- Wheel body for a toy car; carries a rubber tyre and is driven by a steel shaft.
- Datum: car's centre plane, z outward along the shaft; mm.
- Tyre: middle plane z = 71.25, 65 outside. Two beads, 41.6 bore when free and 3.4 wide, have their outer faces 13 from the middle plane. They should sit stretched by about 3%.
- Shaft: 4.0 across, M4 thread from z = 71.1 to 79.
- Drive: a loose 1.5 × 10 cross pin at z = 55.2.
- Inboard: a thrust washer, 9 across, ends at z = 54; a fixed bearing flange, 12 across, ends at z = 53.
- Outboard: M4 washer, 9 across, and lock nut, 7 across flats, reached with a socket.
- Loads: 7 N on the tyre, 0.09 N m of drive, knocks against walls.
- 200,000 a year.

The drive goes through the cross pin, so the hub has a closed-ended slot for it, 1.56 mm wide and 10.3 mm long. The pin drops in and can't slide out. At 0.09 N m it presses with about 13 N on each side of the shaft, which ABS takes easily. The nut clamps the hub against the same pin.

The bore runs from z = 54 to 72, just past the tyre's middle plane, so the wheel load falls within its length. Its outer 9 mm are straight at 4.1 mm to hold the wheel true; the rest has draft for the mould's pin. An 11 mm pocket lets a socket reach the nut.

Outside, each bead sits on a 43 mm seat, 3.5 mm wide, between a 46.2 mm lip and a low ridge. These undercuts need two slides. Five spokes, each with a deep 1.4 mm rib behind it, join hub and barrel without thick sections.

CAD program (CadQuery, mm):

```python
"""Rim. The origin lies on the shaft's axis in the tyre's middle plane, 71.25 outward of the car's centre plane; z points outward.

DRIVE_PIN_Z, WHEEL_HUB_END, WHEEL_SLEEVE_Z and NUT_SEAT are measured from the car's centre plane.
"""

from math import copysign, radians, tan
import cadquery as cq

WALL = 1.8
DRAFT = 0.75  # degrees
SLOPE = tan(radians(DRAFT))
BORE_DRAFT = 0.5  # degrees, on the polished pins of bores that guide
EDGE_R = 1
LEAD_IN = 0.3
GAP = 0.1  # between mouldings that lie side by side
DRIVE_PIN_D = 1.5
DRIVE_PIN_Z = 55.2
TRACK = 142.5
BEAD_W = 3.4
RIM_D, RIM_W, RIM_LIP_T, RIM_BORE = 46.2, 28.6, 1.3, 39.6
BEAD_D, RIDGE_H = 43, 0.7
WHEEL_HUB_D, WHEEL_HUB_END = 12.4, 53.4
WHEEL_HUB_BORE, WHEEL_SLEEVE_D, WHEEL_SLEEVE_Z = 9.5, 6.6, 54
WHEEL_BORE, WHEEL_LAND = 4.1, 9  # straight for so far from the nut's seat
NUT_SEAT, NUT_FLOOR, NUT_ROOM_D, NUT_BOSS_D = 72, 2.5, 11, 14.2  # the seat lies beyond the tyre's middle
PIN_SLOT_W, PIN_SLOT_L, PIN_WEB_W = 1.56, 10.3, 4
SPOKES, SPOKE_W, DISC_Z, SPOKE_WINDOW_R = 5, 6, 9, (8.5, 17.5)
SPOKE_RIB_T, SPOKE_RIB_Z = 1.4, -6


def drafted(start, end, radius):
    """A round prism about z that has its radius at z = start and narrows by the draft to z = end."""
    height = abs(end - start)
    return cq.Workplane(
        obj=cq.Solid.makeCone(
            radius, radius - SLOPE * height, height, cq.Vector(0, 0, start), cq.Vector(0, 0, copysign(1, end - start))
        )
    )


def socket(floor, mouth, radius):
    """A drafted hollow that has the radius at its floor."""
    return drafted(mouth, floor, radius + SLOPE * abs(mouth - floor))


def turned(*points):
    """The solid of revolution about z of a polygon of (radius, z)."""
    return cq.Workplane("XZ").polyline(points).close().revolve(360, (0, 0, 0), (0, 1, 0))


half, bead, bore, middle = RIM_W / 2, BEAD_D / 2, RIM_BORE / 2, TRACK / 2
flange, ridge, face = half - RIM_LIP_T, half - RIM_LIP_T - BEAD_W - GAP, DISC_Z + WALL

# Barrel with two lips and two bead ridges
side = [
    (bead, ridge - 2 * RIDGE_H),
    (bead + RIDGE_H, ridge - RIDGE_H),
    (bead + RIDGE_H, ridge),
    (bead, ridge),
    (bead, flange),
    (RIM_D / 2, flange),
    (RIM_D / 2, half),
    (0, half),
]
rim = (
    turned(*[(r, -z) for r, z in reversed(side)], *side)
    .edges(">Z or <Z")
    .fillet(EDGE_R / 2)
    .cut(drafted(-half, DISC_Z, bore))
    .cut(drafted(half, face, bore))
)

# Spokes, and the ribs behind them
windows = (
    cq.Sketch()
    .circle(SPOKE_WINDOW_R[1])
    .circle(SPOKE_WINDOW_R[0], mode="s")
    .parray(bore / 2, 0, 360, SPOKES)
    .rect(bore, SPOKE_W, mode="s")
    .reset()
    .vertices()
    .fillet(EDGE_R)
    .reset()
)
rim = rim.cut(cq.Workplane("XY", origin=(0, 0, DISC_Z)).placeSketch(windows).extrude(WALL))

rib_start, rib_end = WHEEL_HUB_D / 2 - 1, bore + GAP
ribs = (
    cq.Workplane(cq.Plane((0, 0, DISC_Z), (1, 0, 0), (0, 0, -1)))
    .polarArray((rib_start + rib_end) / 2, 0, 360, SPOKES)
    .slot2D(rib_end - rib_start + SPOKE_RIB_T, SPOKE_RIB_T)
    .extrude(DISC_Z - SPOKE_RIB_Z, taper=DRAFT)
)
rim = rim.union(ribs)

# Hub: a sleeve in a tube, and the nut's pocket outside
end, sleeve, seat, pin = (z - middle for z in (WHEEL_HUB_END, WHEEL_SLEEVE_Z, NUT_SEAT, DRIVE_PIN_Z))
floor = seat - NUT_FLOOR
rim = (
    rim.union(socket(end, floor, WHEEL_HUB_D / 2))
    .union(socket(floor, DISC_Z, NUT_BOSS_D / 2))
    .cut(socket(seat, face, NUT_ROOM_D / 2))
    .cut(socket(floor, end, WHEEL_HUB_BORE / 2))
    .union(socket(sleeve, floor, WHEEL_SLEEVE_D / 2))
)

web_top = PIN_WEB_W / 2 + SLOPE * (floor - sleeve)
web = (
    cq.Workplane("XZ")
    .polyline([(-PIN_WEB_W / 2, sleeve), (PIN_WEB_W / 2, sleeve), (web_top, floor), (-web_top, floor)])
    .close()
    .extrude(WHEEL_HUB_D / 2, both=True)
    .intersect(cq.Workplane("XY", origin=(0, 0, sleeve)).circle((WHEEL_HUB_D - 1) / 2).extrude(floor - sleeve))
)
rim = rim.union(web)

# The shaft's bore: straight at the nut's seat, then with the least draft, and a lead-in at its mouth
land = seat - WHEEL_LAND
mouth_r = WHEEL_BORE / 2 + tan(radians(BORE_DRAFT)) * (land - sleeve - LEAD_IN)
rim = rim.cut(
    turned(
        (0, sleeve),
        (mouth_r + LEAD_IN, sleeve),
        (mouth_r, sleeve + LEAD_IN),
        (WHEEL_BORE / 2, land),
        (WHEEL_BORE / 2, seat),
        (0, seat),
    )
)

# The drive pin lies in a round-bottomed slot in the web, whose ends keep it in
pin_slot = (
    cq.Workplane("XZ", origin=(0, 0, pin + (DRIVE_PIN_D - PIN_SLOT_W) / 2))
    .moveTo(-PIN_SLOT_W / 2, 0)
    .threePointArc((0, PIN_SLOT_W / 2), (PIN_SLOT_W / 2, 0))
    .lineTo(PIN_SLOT_W / 2 + GAP, end - pin - GAP)
    .lineTo(-PIN_SLOT_W / 2 - GAP, end - pin - GAP)
    .close()
    .extrude(PIN_SLOT_L / 2, both=True)
)
result = rim.cut(pin_slot)
```
